- Left wall of a drawer that carries 50 N, half of it on this side.
- Datum: the inner face of the drawer front (y = 0) and the runner's centre line (z = 0).
- Outside: a ball runner 27 high and 300 long, starting at y = 3. It fills 10.3 between bay wall and mounting face; drawer width is scarce. It takes M4 screws from inside the drawer at y = 37 and 261.
- Front: a connector bolt at z = 34, reaching 34 in, with a 15 mm cam; a 6 × 25 dowel at z = −34, 8 deep in the front.
- Back board, 12 thick, centred at y = 293, with 6 × 25 dowels at z = ±34, 17 deep in it.
- Bottom: a 3 mm panel at z = −51, reaching 4.5 into this side.
- The bay leaves 80 above and below z = 0.
- Number needed: 10,000 a year.

Width is scarce, so the runner goes into the wall. In 12 mm MDF I rout a groove 27.5 wide and 4 deep along the outer face. The side then stands 6.3 from the bay wall instead of 10.3, and 8 mm of wood is left behind the runner for the M4 screws.

The side is 305 long, enough for the runner's end at 303, and 120 high, which leaves 20 free above and below. The bottom's groove is 3.5 wide and 5 deep in the inner face. It lies well below the runner's groove, so the two never thin the same wood.

The cam opens inward in a bore 9.5 deep, at z = 34, also clear of the runner's groove. The front dowel's bore is 18 deep and the back's two are 8. All are cut on a CNC router, and the long edges are rounded by 1 mm.

The model, in CadQuery:

```python
"""Left drawer side."""

import cadquery as cq

THIN = 12
EDGE_R = 1
GROOVE_W = 3.5
GROOVE_DEEP = 5
GRID = 32
CAM_D, CAM_REACH, BOLT_BORE = 15, 34, 8
CAM_DEEP = 9.5
DOWEL = (6, 25, 8)  # diameter, length, depth in the face
SCREW_CLEAR = 4.5
DRAWER_H, DRAWER_INSIDE_L, DRAWER_SIDE_L = 120, 287, 305
RUNNER_H = 27
RUNNER_SUNK = 4
RUNNER_PLAY = 0.5
SLIDER_SCREWS = (37, 37 + 7 * GRID)
DRAWER_JOINT_Z, DRAWER_GROOVE_Z = 34, -51

d, length, in_face = DOWEL
back_y = DRAWER_INSIDE_L + THIN / 2

outside = cq.Workplane("YZ", origin=(-THIN / 2, 0, 0))
inside = cq.Workplane("YZ", origin=(THIN / 2, 0, 0))
front = cq.Workplane("XZ")

result = (
    cq.Workplane("XY")
    .box(THIN, DRAWER_SIDE_L, DRAWER_H, centered=(True, False, True))
    .edges("|Y")
    .fillet(EDGE_R)
    # runner groove
    .copyWorkplane(outside)
    .center(DRAWER_SIDE_L / 2, 0)
    .rect(DRAWER_SIDE_L, RUNNER_H + RUNNER_PLAY)
    .cutBlind(RUNNER_SUNK)
    # bottom panel groove
    .copyWorkplane(inside)
    .center(DRAWER_SIDE_L / 2, DRAWER_GROOVE_Z)
    .rect(DRAWER_SIDE_L, GROOVE_W)
    .cutBlind(-GROOVE_DEEP)
    # front joint: cam, bolt and dowel
    .copyWorkplane(inside)
    .pushPoints([(CAM_REACH, DRAWER_JOINT_Z)])
    .hole(CAM_D, CAM_DEEP)
    .copyWorkplane(front)
    .pushPoints([(0, DRAWER_JOINT_Z)])
    .hole(BOLT_BORE, CAM_REACH)
    .copyWorkplane(front)
    .pushPoints([(0, -DRAWER_JOINT_Z)])
    .hole(d, length - in_face + 1)
    # back joint dowels
    .copyWorkplane(inside)
    .pushPoints([(back_y, -DRAWER_JOINT_Z), (back_y, DRAWER_JOINT_Z)])
    .hole(d, in_face)
    # slider screws
    .copyWorkplane(inside)
    .pushPoints([(y, 0) for y in SLIDER_SCREWS])
    .hole(SCREW_CLEAR, THIN)
)
```
